Base of a 200 mm ball screw stage, 200 a year, indoors. Datum: underside's middle; x across, y toward motor, z up, mm.
- Machine: M8 bolts, x ±97, y ±75, ±225; heads at (97, ±75) below z 17.
- Steel rails, 15 wide, y −243 to 237, centred x ±79, seated z 46, straight within micrometres; 15 M4 each, pitch 31.5 from y −225.5.
- Screw supports, on z 18: M8 at x ±44, y −230, 165, 245; 5 mm dowels (±28, −230), (±49, 197).
- Scale carrier, on x 107.5: M5 at y 0, ±177, z 6; dowels y ±120, z 9.
- Sensor rail, clips, on z 17: M3 at (−38, −200), (−38, −20), (−38, 100), (94.5, 31), (41.5, 115), (−50, −10), (−46.5, 92).
- Cable sockets: 12.8 mm barrels at (±74, 252.5, 21), M3 on 14 mm square.
- Encoder cable, 4 mm, with a 7 x 5 mm plug: lies on z 17 at x 102, then crosses the wall into the channel at y 11, z 27.
- Far end, y −252.5: four free M3 at x ±70, z 12 and 31.
- Moving parts and cables fill x ±59.
- Loads: 2,220 N down, 4.8 kN along.

Straight rails need a base that stays put and grows like steel, so I take cast iron. At 200 a year a sand pattern pays. The casting is stress relieved before it is milled and ground.

Two walls carry the rails at z 46 and leave a channel 120 mm wide for the moving parts. The walls have 1.5 degrees of draft and 3 mm root radii. Each rail gets a shoulder 2.5 mm high on its inner side, with an undercut 2.5 mm wide and 0.5 mm deep where the grinding wheel runs out.

The supports' pads stand 1 mm above the channel floor, so the floor between them needs no grinding. The underside is relieved by 3 mm over its middle 96 mm, so the bed stands on two feet and can't rock on its centre.

At (97, ±75) counterbores go down to z 8.5, which puts an 8 mm bolt head 0.5 mm under the floor. Slanted 11 mm holes lead the cables from the channel to the sockets.

The part in CadQuery (millimetres):

```python
"""Bed."""

import math
import cadquery as cq

SEAT_Z = 46  # rail seats
PAD_Z = 18  # ground pads under both supports
FLOOR_Z = 17  # channel floor and flanges
PITCH = {2: 0.4, 2.5: 0.45, 3: 0.5, 4: 0.7, 5: 0.8, 6: 1, 8: 1.25}
CLEAR = {2: 2.2, 2.5: 2.9, 3: 3.4, 4: 4.5, 5: 5.5, 6: 6.6, 8: 9}
RUN_OUT = 3  # pitches of drilled hole under a blind thread
LEAD_IN = 0.5  # chamfer at the sockets' bores
DOWEL_TIGHT, DOWEL_IN = 4.99, 10  # N7 hole of the piece that keeps the pin, and its depth
DOWEL_PILOT, PILOT_RUN = 4.8, 1.5  # drilled before reaming, and so much deeper
RAIL_X = 79
RAIL_W = 15
RAIL_START = -243
RAIL_END = 17.5
RAIL_PITCH = 31.5
RAIL_SCREWS = 15
RAIL_HOLES = [(side * RAIL_X, RAIL_START + RAIL_END + k * RAIL_PITCH) for side in (1, -1) for k in range(RAIL_SCREWS)]
BED_L, BED_W, BED_CORNER = 505, 215, 2
RELIEF_W, RELIEF_H = 96, 3
WALL_IN, WALL_OUT, WALL_DRAFT = 64, 86, 1.5  # as cast, at their tops
LEDGE_IN, LEDGE_OUT, LEDGE_Z, ROOT_R = 60, 90, 21, 3
SHOULDER_X, SHOULDER_Z, SHOULDER_SLOPE = RAIL_X - RAIL_W / 2, 48.5, 3.5
UNDERCUT_W, UNDERCUT_H = 2.5, 0.5  # lets the wheel run out at the rails' shoulders
PAD_Y, FLOOR_R = (-212, 148), 10.5  # the floor lies between them
FOOT_X, FOOT_PITCH = 97, 150
FOOT_HOLES = [(side * FOOT_X, (k - 1.5) * FOOT_PITCH) for side in (1, -1) for k in range(4)]  # M8 bolts
SUNK_FEET, FOOT_SINK_D, FOOT_SINK = FOOT_HOLES[1:3], 14.5, 8.5  # behind the scale carrier the bolts' heads lie under the encoder cable's floor
END_X, END_Z, SMALL_THREAD = 70, (12, 31), 7  # M3 holes in the far end
RAIL_THREAD = 11
SUPPORT_Y = -250
BOLT_X = 44
SUPPORT_BOLT_Y = 20
DOWEL_X = 28
BRACKET_Y = 152
BRACKET_BOLT_Y = (13, 93)
BRACKET_DOWELS = [(side * 49, 45) for side in (-1, 1)]
CARRIER_SCREW_Y = (-177, 0, 177)
CARRIER_SCREW_Z = 6
CARRIER_THREAD = 13
CARRIER_DOWEL_Y, CARRIER_DOWEL_Z = (-120, 120), 9
SENSOR_RAIL_X = -38
SENSOR_RAIL_SCREW_Y = (-200, -20, 100)
CABLE_D = 4
LEAD_D = 3
CLIP_REACH = 5.5
LOOP_X = 102
LOOP_CLIP_Y = 31
PASS_Y, PASS_Z = 11, 27  # the encoder cable's hole through the wall into the channel, between two rail screws
RETURN_X, RETURN_CLIP_Y, PAIR_X, PAIR_CLIP_Y, LANE_X = 49, 115, -55, 92, 57  # the lanes run past the motor bracket on both sides
BED_CLIPS = [(LOOP_X, LOOP_CLIP_Y, -1, CABLE_D), (RETURN_X, RETURN_CLIP_Y, -1, CABLE_D), (-LANE_X, -10, 1, LEAD_D), (PAIR_X, PAIR_CLIP_Y, 1, 2 * LEAD_D)]  # cable's x, y, side of the screw, size
BED_CLIP_HOLES = [(x + side * (CLIP_REACH + d / 2), y) for x, y, side, d in BED_CLIPS]
SOCKET_X, SOCKET_Z, SOCKET_BORE, SOCKET_ROOM = 74, 21, 13, 32  # in the ends of the bed's walls
SOCKET_PITCH = 14
SOCKET_SCREWS = [(i * SOCKET_PITCH / 2, j * SOCKET_PITCH / 2) for i in (-1, 1) for j in (-1, 1)]
WAY_D, WAY_L, WAY_Y, WAY_TURN, WAY_DIP = 11, 30, 226, 40, 20  # the plugs pass through these holes; their mouths are deburred
UP = "XY"
REAR = "ZX"  # points are z, x
FRONT = "XZ"
RIGHT = "YZ"


def tap_drill(size):
    return round(size - PITCH[size], 2)


def drill_depth(size, thread):
    return thread + RUN_OUT * PITCH[size]


def spots(body, points, way, level):
    """The points on the plane that faces this way, so far out from the origin."""
    return body.copyWorkplane(cq.Workplane(way).workplane(offset=level)).pushPoints(points)


def holes(body, points, way, level, d, depth, mouth=0):
    places = spots(body, points, way, level)
    if mouth:
        return places.cskHole(d, d + 2 * mouth, 90, depth)
    return places.hole(d, depth)


def tapped(body, points, way, level, size, thread):
    return spots(body, points, way, level).cboreHole(tap_drill(size), size, thread, drill_depth(size, thread))


def dowelled(body, points, way, level, d, depth):
    body = holes(body, points, way, level, d, depth, 0.3)
    return holes(body, points, way, level, DOWEL_PILOT, depth + PILOT_RUN)


def wall_lean(height):
    return height * math.tan(math.radians(WALL_DRAFT))


SUPPORT_BOLTS = [(side * BOLT_X, SUPPORT_BOLT_Y) for side in (-1, 1)]
SUPPORT_DOWELS = [(side * DOWEL_X, SUPPORT_BOLT_Y) for side in (-1, 1)]
BRACKET_BOLTS = [(side * BOLT_X, y) for side in (-1, 1) for y in BRACKET_BOLT_Y]
BED_BOLTS = [(x, SUPPORT_Y + y) for x, y in SUPPORT_BOLTS] + [(x, BRACKET_Y + y) for x, y in BRACKET_BOLTS]
BED_DOWELS = [(x, SUPPORT_Y + y) for x, y in SUPPORT_DOWELS] + [(x, BRACKET_Y + y) for x, y in BRACKET_DOWELS]
END_HOLES = [(side * END_X, z) for side in (-1, 1) for z in END_Z]
SOCKETS = [(SOCKET_Z, side * SOCKET_X) for side in (1, -1)]  # encoder, sensors
SOCKET_HOLES = [(z + dz, x + dx) for z, x in SOCKETS for dx, dz in SOCKET_SCREWS]


def way_direction(side):
    """Of the hole that leads the cables from the channel to a socket: outward, rearward and down."""
    turn, dip = math.radians(WAY_TURN), math.radians(WAY_DIP)
    return [side * math.sin(turn) * math.cos(dip), math.cos(turn) * math.cos(dip), -math.sin(dip)]


def way_point(side, back):
    """On that hole's axis, so far back from its end behind the socket."""
    return [end - back * step for end, step in zip((side * SOCKET_X, WAY_Y, SOCKET_Z), way_direction(side))]


slope_z = SHOULDER_Z - SHOULDER_SLOPE
section = [
    (0, RELIEF_H), (RELIEF_W / 2, RELIEF_H), (RELIEF_W / 2 + RELIEF_H, 0), (BED_W / 2, 0), (BED_W / 2, FLOOR_Z),
    (LEDGE_OUT, FLOOR_Z), (LEDGE_OUT, LEDGE_Z), (WALL_OUT + wall_lean(SEAT_Z - LEDGE_Z), LEDGE_Z), (WALL_OUT, SEAT_Z),
    (SHOULDER_X + UNDERCUT_W, SEAT_Z), (SHOULDER_X + UNDERCUT_W, SEAT_Z - UNDERCUT_H), (SHOULDER_X, SEAT_Z - UNDERCUT_H),
    (SHOULDER_X, SHOULDER_Z), (WALL_IN + SHOULDER_SLOPE, SHOULDER_Z), (WALL_IN, slope_z),
    (WALL_IN - wall_lean(slope_z - LEDGE_Z), LEDGE_Z), (LEDGE_IN, LEDGE_Z), (LEDGE_IN, PAD_Z), (0, PAD_Z)]
bed = (
    cq.Workplane("XZ")
    .polyline(section)
    .close()
    .extrude(BED_L / 2, both=True)
    .edges("|Y")
    .edges(cq.selectors.BoxSelector((LEDGE_IN + 1, -1, LEDGE_Z - 0.1), (LEDGE_OUT - 1, 1, LEDGE_Z + 0.1)))
    .fillet(ROOT_R)
    .mirror("YZ", union=True)
)
bed = bed.edges("|Z").edges("<X or >X").chamfer(BED_CORNER)
channel_floor = (
    cq.Workplane("XY")
    .box(2 * LEDGE_IN, PAD_Y[1] - PAD_Y[0], PAD_Z - FLOOR_Z, centered=(True, True, False))
    .edges("|Z")
    .fillet(FLOOR_R)
    .translate((0, sum(PAD_Y) / 2, FLOOR_Z))
)
bed = bed.cut(channel_floor)
bed = holes(bed, FOOT_HOLES, UP, FLOOR_Z, CLEAR[8], FLOOR_Z)
bed = holes(bed, SUNK_FEET, UP, LEDGE_Z, FOOT_SINK_D, LEDGE_Z - FLOOR_Z + FOOT_SINK)
bed = tapped(bed, RAIL_HOLES, UP, SEAT_Z, 4, RAIL_THREAD)
bed = holes(bed, BED_BOLTS, UP, PAD_Z, 8, PAD_Z)
bed = dowelled(bed, BED_DOWELS, UP, PAD_Z, DOWEL_TIGHT, DOWEL_IN)
bed = tapped(bed, [(SENSOR_RAIL_X, y) for y in SENSOR_RAIL_SCREW_Y], UP, FLOOR_Z, 3, SMALL_THREAD)
bed = tapped(bed, BED_CLIP_HOLES, UP, FLOOR_Z, 3, SMALL_THREAD)
bed = tapped(bed, [(y, CARRIER_SCREW_Z) for y in CARRIER_SCREW_Y], RIGHT, BED_W / 2, 5, CARRIER_THREAD)
bed = holes(bed, [(y, CARRIER_DOWEL_Z) for y in CARRIER_DOWEL_Y], RIGHT, BED_W / 2, DOWEL_TIGHT, DOWEL_IN + PILOT_RUN, 0.3)
bed = tapped(bed, END_HOLES, FRONT, BED_L / 2, 3, SMALL_THREAD)
bed = holes(bed, [(PASS_Y, PASS_Z)], RIGHT, LEDGE_OUT, WAY_D, LEDGE_OUT - LEDGE_IN)
bed = tapped(bed, SOCKET_HOLES, REAR, BED_L / 2, 3, SMALL_THREAD)
bed = holes(bed, SOCKETS, REAR, BED_L / 2, SOCKET_BORE, SOCKET_ROOM, LEAD_IN)
for z, x in SOCKETS:  # the drill's point
    bed = bed.cut(cq.Workplane(obj=cq.Solid.makeCone(
        SOCKET_BORE / 2, 0, 0.3 * SOCKET_BORE, cq.Vector(x, BED_L / 2 - SOCKET_ROOM, z), cq.Vector(0, -1, 0))))
for side in (1, -1):
    bed = bed.cut(cq.Workplane(obj=cq.Solid.makeCylinder(
        WAY_D / 2, WAY_L, cq.Vector(*way_point(side, WAY_L)), cq.Vector(*way_direction(side)))))

result = bed
```
